The thigh of a small humanoid's right leg hangs on the hip's pitch servo and holds the knee's. Datum: the hip pitch axis at the leg's middle; y back, z up, in mm.

The hip's cradle is 40 wide, centred. On its outer side is an arm horn, whose plate starts 25.4 from the middle; on its inner side a 6.5 bush can be screwed on. The horn must shift 3.45 to pass the spline. The thigh swings from 10° back to 45° forward, under a second cradle of the hip's that lies over both cheeks, its underside 10.3 above the pitch axis.

The knee's axis is 47.5 below. Its servo (case 40.4 x 20, 26.7 deep behind the ears, holes 48 x 10) has its shaft outward, ears 10 outside the middle, and its case running forward.

The shin's cheeks turn beside the knee servo, from 23.6 to 26.8 off the middle. Fully straightened, they reach y -19.8 at 12.7 below the knee's axis. A bridge joins them under the knee servo: its front edge is then at y -24.5, 20.1 below that axis, and as the knee bends it passes 24.3 from the axis at the nearest. Their rear pivot screws to your part by M2.

Either servo can stall at 1.08 N m. Build quantity: 20 a year.

The shin's cheeks need the same planes as the thigh's, so the thigh's must pass in front of the knee. They run forward and down from the hip and join the front end of the knee servo's cradle. Their rear edge, at y -21, stays about 1 mm ahead of the straightened shin.

The hip's torque enters by the outer cheek only, through a recess that holds the horn. That cheek is tied to the cradle by a 15 mm spacer, a keel 5 mm deep under the floor and a buttress inside the front wall. The inner cheek turns on the bush.

The cradle opens upward, and its servo goes in from behind and drops down. Two holes in the outer cheek let a driver reach the front ear screws.

It is filament-printed ABS with its front on the bed. The layers then run from cheek to cheek through the cradle, along the path of the load.

The model, in build123d:

```python
"""Right thigh."""

import math
from functools import cache
from build123d import *

CASE_L, CASE_W, CASE_DOWN, CASE_UP, SHAFT_IN = 40.4, 20, 26.7, 10, 10.1
EARS_L = 53.6
EAR_T = 2.5
EAR_PITCH_L = 48
EAR_PITCH_W = 10
EAR_RIB_H = 1.5
COLLAR_TOP = 11.6
SPLINE_TOP = 15.4
CASE_MID = SHAFT_IN - CASE_L / 2
EAR_HOLES = [(CASE_MID + i * EAR_PITCH_L / 2, j * EAR_PITCH_W / 2) for i in (1, -1) for j in (1, -1)]
HORN_BARREL_D = 8.4
HORN_TOP = 17.4
HORN_HUB_D = 12.6
HORN_L = 13
HORN_ROOT_W = 10
HORN_TIP_W = 5.6
HORN_TIP_R = 1.8
HORN_BLEND = 6
HORN_SCREW_AT = 7.3
GAP, LEAD_IN, HORN_PLAY = 0.3, 0.4, 0.25  # a horn's play is the printer's whole scatter, so that it always seats
PILOT = 2.4
PILOT_DEEP = 9
HEAD_ROOM = 6.2
INSERT_D = 3
END_WALL, FLOOR_T, PLATE_T, OPEN_SIDE, WINDOW_H = 2, 2.4, 3, 9.6, 10
POCKET_L, POCKET_W, EAR_ROOM = CASE_L + 2 * GAP, CASE_W + 2 * GAP, EARS_L + 2 * GAP
CRADLE_L, FLOOR_AT, PLATE_IN = EAR_ROOM + 2 * END_WALL, POCKET_W / 2 + FLOOR_T, CASE_DOWN + GAP
CRADLE_BACK, CRADLE_FAR = PLATE_IN + PLATE_T, CRADLE_L / 2 - CASE_MID
SKIN = 1.6
POST_L = 10.4
PIVOT_RIB = 14
EAR_AT = (CRADLE_BACK - CASE_UP) / 2  # from the middle of a limb to its servo's ears
CHEEK_T, CHEEK_EDGE, FORK_OUT, SEAT_AT, PAD_D = 3.2, 0.5, 26.8, 12, 7
FORK_IN = FORK_OUT - CHEEK_T
PIVOT_HOLE = 6.8
BUSH_HEAD, BUSH_RIM = 1, 0.4  # a sunk head, so much larger in radius than the pin, keeps the cheek on it
NOSE_BACK = 3
THIGH_L = 47.5
THIGH_R, THIGH_SLANT, THIGH_HEEL, KNEE_SPACER, SEAM = 11.8, 33, -21, 15, 0.4
KEEL_H, BUTTRESS = 5, 4.5  # they tie the driven cheek to the knee's cradle
LOW = (Align.CENTER, Align.CENTER, Align.MIN)
HIGH = (Align.CENTER, Align.CENTER, Align.MAX)


def block(xs, ys, zs, mode=Mode.ADD):
    """A box between two values of each coordinate, in the part that is being built."""
    with Locations(tuple(sum(v) / 2 for v in (xs, ys, zs))):
        Box(*(abs(v[1] - v[0]) for v in (xs, ys, zs)), mode=mode)


def both(size, middle=0):
    return middle - size / 2, middle + size / 2


def facing(at, way):
    """A plane at a point, with its z the way given."""
    return Plane(origin=at, z_dir=way)


@cache
def bore(d, deep):
    """A hole with a lead-in, from z = 0 down."""
    with BuildPart() as hole:
        Cylinder(d / 2, deep, align=HIGH)
        Cone(d / 2, d / 2 + LEAD_IN, LEAD_IN, align=HIGH)
    return hole.part


def drill(places, way, d, deep):
    """Holes that open toward way."""
    with Locations(*[facing(p, way) for p in places]):
        add(bore(d, deep), mode=Mode.SUBTRACT)


def horn_outline(play=0):
    hub, root, tip, end = HORN_HUB_D / 2 + play, HORN_ROOT_W / 2 + play, HORN_TIP_W / 2 + play, HORN_L + play
    with BuildSketch() as outline:
        Circle(hub)
        Polygon((0, -root), (end, -tip), (end, tip), (0, root), align=None)
        fillet(corners(outline, (end, tip), (end, -tip)), HORN_TIP_R + play)
        fillet(corners(outline, (hub, hub), (hub, -hub)), HORN_BLEND - play)
    return outline.sketch


@cache
def horn_pocket():
    """What a horn needs in a cheek: recess, hole for its barrel, hole for its screw's insert. Epoxy fills the play, so that the flanks carry the torque without backlash."""
    mouth = FORK_OUT - EAR_AT
    with BuildPart() as pocket:
        extrude(Plane.XY.offset(SPLINE_TOP) * horn_outline(HORN_PLAY), amount=HORN_TOP - SPLINE_TOP)
        loft([Plane.XY.offset(mouth - GAP) * horn_outline(HORN_PLAY), Plane.XY.offset(mouth) * horn_outline(HORN_PLAY + GAP)], ruled=True)
        with Locations((0, 0, SPLINE_TOP)):
            add(bore(HORN_BARREL_D + 2 * HORN_PLAY, SPLINE_TOP - COLLAR_TOP))
            with Locations((HORN_SCREW_AT, 0)):
                Cylinder(INSERT_D / 2, SPLINE_TOP - CASE_UP, align=HIGH)
    return pocket.part


def horn_seat(plane):
    """A horn's seat in the part that is being built; the plane is the servo's, with x along the horn's arm."""
    rise = FORK_IN - EAR_AT - SEAT_AT
    with Locations(plane):
        with Locations((HORN_SCREW_AT, 0, SEAT_AT)):  # a boss for the insert inside the thin cheek
            Cone(PAD_D / 2, PAD_D / 2 + rise, rise, align=LOW)
        add(horn_pocket(), mode=Mode.SUBTRACT)


def headed_pin(d, length):
    """The outline of a pin with a sunk head at z = 0, to be revolved."""
    with BuildSketch(Plane.XZ) as outline:
        Polygon((0, 0), (0, -length), (d / 2, -length), (d / 2, -BUSH_RIM - BUSH_HEAD), (d / 2 + BUSH_HEAD, -BUSH_RIM), (d / 2 + BUSH_HEAD, 0), align=None)
    return outline.sketch


@cache
def pivot_hole():
    with BuildPart() as hole:
        revolve(headed_pin(PIVOT_HOLE, CHEEK_T), axis=Axis.Z)
    return hole.part


def fork_ends(plane):
    """The horn's seat in one cheek, and in the other the pivot's hole, countersunk for the bush's head."""
    horn_seat(plane)
    with Locations(facing(plane.origin - plane.z_dir * (FORK_OUT + EAR_AT), -plane.z_dir)):
        add(pivot_hole(), mode=Mode.SUBTRACT)


@cache
def cradle(floor, cored=True):
    """Floor, back plate, end walls and ear posts round a servo. floor: 1 or -1, the side of y that is closed."""
    far_wall, far_post = CASE_MID - EAR_ROOM / 2, CASE_MID - POCKET_L / 2
    with BuildPart() as holder:
        block(both(CRADLE_L, CASE_MID), (-floor * OPEN_SIDE, floor * FLOOR_AT), (-CRADLE_BACK, CASE_UP))
        room = (-floor * FLOOR_AT, floor * POCKET_W / 2)
        block(both(POCKET_L, CASE_MID), room, (-PLATE_IN, 0), Mode.SUBTRACT)
        block(both(EAR_ROOM, CASE_MID), room, (0, CASE_UP), Mode.SUBTRACT)
        block((0, CRADLE_L), room, (-PLATE_IN, WINDOW_H - PLATE_IN), Mode.SUBTRACT)  # window for the lead
        mouth = holder.edges().filter_by(Axis.Z).filter_by(lambda e: abs(e.center().Y + floor * OPEN_SIDE) < 0.01)
        chamfer(mouth.filter_by(lambda e: abs(e.center().X - CASE_MID) < POCKET_L / 2 + 0.01), LEAD_IN)
        if cored:  # the back plate is thick only in a rib under the pivot, and the far ear post is hollow behind its pilots
            for xs in ((far_post, -PIVOT_RIB / 2), (PIVOT_RIB / 2, CRADLE_L)):
                block(xs, room, (SKIN - CRADLE_BACK, -PLATE_IN), Mode.SUBTRACT)
            block((far_wall, far_post + LEAD_IN), (floor * (SKIN - OPEN_SIDE), room[1]), (SKIN - CRADLE_BACK, -POST_L), Mode.SUBTRACT)
        drill([(x, y, 0) for x, y in EAR_HOLES], (0, 0, 1), PILOT, PILOT_DEEP)
        with Locations((0, 0, -CRADLE_BACK)):
            Cylinder(INSERT_D / 2, PLATE_T, align=LOW, mode=Mode.SUBTRACT)
    return holder.part


def pitch_plane(lead, z=0):
    """A servo whose shaft points outward, in the middle of the left leg."""
    return Plane(origin=(EAR_AT, 0, z), x_dir=lead, z_dir=(1, 0, 0))


def tangent(point, centre, r, turn):
    """Where a line from a point touches a circle; turn, 1 or -1, chooses the side."""
    dx, dy = point[0] - centre[0], point[1] - centre[1]
    angle = math.atan2(dy, dx) + turn * math.acos(r / math.hypot(dx, dy))
    return centre[0] + r * math.cos(angle), centre[1] + r * math.sin(angle)


def corners(sketch, *points):
    return [sketch.vertices().sort_by_distance((*p, 0))[0] for p in points]


def cheeks(outline, plane, edge=CHEEK_EDGE):
    """A fork's two cheeks, one on each side of the plane, with their outer edges broken."""
    for s in (-1, 1):
        with BuildPart(mode=Mode.PRIVATE) as cheek:
            extrude(plane.offset(s * FORK_IN) * outline, amount=CHEEK_T, dir=plane.z_dir * s)
            if edge:
                chamfer(cheek.faces().sort_by(Axis((0, 0, 0), plane.z_dir * s))[-1].edges(), edge)
        add(cheek.part)


@cache
def make_left_thigh():
    """The origin is on the hip's pitch axis."""
    knee, nose = pitch_plane((0, 1, 0), -THIGH_L), (0, -NOSE_BACK)
    front, top, low = -CRADLE_FAR, OPEN_SIDE - THIGH_L, -FLOOR_AT - THIGH_L
    slant = math.radians(THIGH_SLANT)
    with BuildSketch() as outline:
        with Locations(nose):
            Circle(THIGH_R)
        Polygon(tangent((front, top), nose, THIGH_R, -1), (front, top), (front, low), (THIGH_HEEL, low), (THIGH_HEEL, top), tangent((THIGH_HEEL, top), nose, THIGH_R, 1), align=None)
    with BuildPart() as thigh:
        with Locations(knee):
            add(cradle(-1, cored=False))
        cheeks(outline.sketch, Plane.YZ, edge=0)
        for s in (-1, 1):
            block((s * (CASE_UP + EAR_AT), s * FORK_IN), (front, front + KNEE_SPACER), (low, top))
        with BuildSketch(Plane.YZ):  # a keel under the ear room
            Polygon((front, low), (front + KNEE_SPACER, low - KEEL_H), (front + KNEE_SPACER, low), align=None)
        extrude(amount=FORK_IN)
        ears, wall = EAR_AT + EAR_T + EAR_RIB_H + GAP, front + END_WALL  # a buttress inside it, round the screws' heads
        block((ears, CASE_UP + EAR_AT), (wall, wall + BUTTRESS), (low, EAR_PITCH_W / 2 - THIGH_L))
        with Locations(*[Location((s * (CASE_UP + EAR_AT), front, -THIGH_L), (0, 0, 45)) for s in (-1, 1)]):
            Box(SEAM, SEAM, 2 * FLOOR_AT, mode=Mode.SUBTRACT)  # seams between cradle and cheeks
        fork_ends(pitch_plane((0, -math.sin(slant), -math.cos(slant))))
        with BuildSketch(knee.offset(EAR_T)):  # the driver's way to the front ear screws
            with Locations(*EAR_HOLES[2:]):
                Circle((HEAD_ROOM - GAP) / 2)
        extrude(amount=FORK_OUT, mode=Mode.SUBTRACT)
    return thigh.part


part = make_left_thigh()

with BuildPart() as other:
    mirror(part, about=Plane.YZ)

result = other.part
```
